In a screw terminal this piece is pushed onto the conductor by an M5 screw and must come back with it when the screw is undone. Take the screw's axis as x, with 0 at the top of its head when open. The head is 7.8 across and 3.5 high, and the tip is at x = 19.5. The screw runs in a fixed nut from x = 13.8 to 18.8, inside a cage 8 wide in y and 7 high inside in z. The cage's floor is at x = 28.8, and the travel is 7.8. Conductors enter in the −y direction through a 7 × 7 mouth at x 21.8 to 28.8; none may slip in behind the clamp. A driver 6 across must reach the head. The case allows y −4.2 to 5.6. The screw presses with 2,500 N. Each product has two, so 4,000,000 a year.

To go both ways with the screw, the saddle hooks round it: one leg under the tip, one over the head, joined by a back that passes the cage at y = 4.2 to 5.2. It holds the 19.5 screw with 0.1 of play and slips on from the side.

The lower leg is squeezed between screw and conductor, so it is pressed rather than bent, and 1 mm steel strip is enough. At 6 wide it has 0.5 on each side in the cage. The jaws go from 8.3 open to 0.5 closed.

As the saddle descends, its back moves across the mouth and blocks the space behind the clamp.

The upper leg has a 6.2 slot, open at its end: the driver passes, but the 7.8 head cannot. That leg is 9.2 wide. The piece is stamped, bent and zinc-plated.

The model, in build123d:

```python
"""Saddle. Rides on the screw: its inner leg clamps the conductor and its back shuts the mouth behind it.

Here x = 0 is the outer face of the upper leg, 1.1 above the top of the screw's head: take 1.1 off for the brief's x.
"""

from math import atan2, degrees
from build123d import *

DRAFT = 0.5


def bearing(vector):
    return degrees(atan2(vector.Y, vector.X))


SCREW_L = 16
HEAD_H = 3.5
FOOT_W = 6
SADDLE_T = 1
SADDLE_W = 9.2
SADDLE_STEP = 4
DRIVER_D = 6.2
SADDLE_L = HEAD_H + SCREW_L + 2 * SADDLE_T + 0.1
SADDLE_PATH = [(0.5, -4), (0.5, 4.7, 1.1), (SADDLE_L - 0.5, 4.7, 1.1), (SADDLE_L - 0.5, -4)]


def band(path, width):
    """A face of even width along a path."""
    with BuildSketch() as sketch:
        with BuildLine():
            FilletPolyline([p[:2] for p in path], radius=[p[2] for p in path[1:-1]])
        trace(line_width=width)
    return sketch.sketch


def bar(start, end, width):
    run = Vector(end) - Vector(start)
    with BuildSketch() as sketch, Locations(Vector(start) + run / 2):
        SlotCenterToCenter(run.length, width, bearing(run))
    return sketch.sketch


def prism(face, root, tip, taper=DRAFT):
    """A face extruded from one height to another, narrowing by the draft."""
    plane = Plane((0, 0, root), z_dir=(0, 0, tip - root))
    with BuildPart() as part:
        with BuildSketch(Plane.XY.offset(root)):
            add(face)
        extrude(amount=abs(tip - root), dir=plane.z_dir)
        if taper:
            draft([f for f in part.faces() if abs(f.normal_at().Z) < 0.5], plane, taper)
    return part.part


with BuildPart() as part:
    add(prism(band(SADDLE_PATH, SADDLE_T), -FOOT_W / 2, FOOT_W / 2, 0))
    add(prism(band([*SADDLE_PATH[:2], (SADDLE_STEP, SADDLE_PATH[1][1])], SADDLE_T), -SADDLE_W / 2, SADDLE_W / 2, 0))
    with BuildSketch(Plane.YZ):
        add(bar((0, 0), (-DRIVER_D, 0), DRIVER_D))
    extrude(amount=SADDLE_T, mode=Mode.SUBTRACT)

result = part.part
```
